Between an oven's hot liner frame and its painted shell we need a separating strip up each side of the door opening. The frame reaches 200 °C and slides about 3 mm over the strip as it grows.

Datum: the middle of the opening, x across, z up.

- The shell's border begins at x = ±350. The strip is stuck to its front.
- The frame's outer edges are at x = ±370 and z = ±520.
- Standoffs of 7.1 mm diameter stand in the shell at x = ±360, z = ±150 and ±450. They rise 3.8 mm from the bare border to the washers that retain the frame.
- The frame is 1.0 thick and must stay loose under those washers, after paint and adhesive have taken an estimated 0.4 mm.
- Level strips at top and bottom, 20 wide and centred on z = ±510, end at x = ±349.5.

That makes 1200 strips a year.

Hot steel rubbing on paint would scorch and scrape it, so the strip must stand 200 °C and let the frame slide. Mica sheet does both, and a simple rule die cuts it, holes included.

Thickness follows from the standoffs. Of their 3.8 mm the frame takes 1.0, and a 2 mm strip leaves 0.8, or about 0.4 after paint and adhesive. A 3 mm strip would jam the frame under its washers, and it could no longer grow.

The strip is 20 wide, which is exactly where frame and border overlap, and 1040 long, the frame's full height. It therefore covers the corners too, and the level strips end 0.5 mm short of it.

Four 8 mm holes at 300 pitch pass the standoffs with 0.45 mm all round, so the strip can be laid straight by its edge.

Separate strips also save mica: a one-piece frame would need a 740 x 1040 sheet and use about 9% of it.

The part in CadQuery (millimetres):

```python
"""Long thermal break, the one at x = +360. From the middle of the opening x runs across and y up (the brief's z);
z runs forward from the front of the shell's border."""

import cadquery as cq

ROOM_W = 600
ROOM_H = 900
THROAT_B, BREAK_W, BREAK_T = 70, 20, 2  # throat frame and its mica strips
THROAT_SPAN = 2 * THROAT_B - BREAK_W
CLINCH_POST_HOLE = 8

span = ROOM_W + THROAT_SPAN
length = ROOM_H + THROAT_SPAN + BREAK_W
wide = BREAK_W
t = BREAK_T
d = CLINCH_POST_HOLE

bar = (
    cq.Workplane("XY")
    .center(span / 2, 0)
    .rect(wide, length)
    .extrude(t)
    .faces(">Z")
    .workplane(centerOption="CenterOfMass")
    .rarray(1, 300, 1, 4)
    .hole(d)
)

result = bar
```
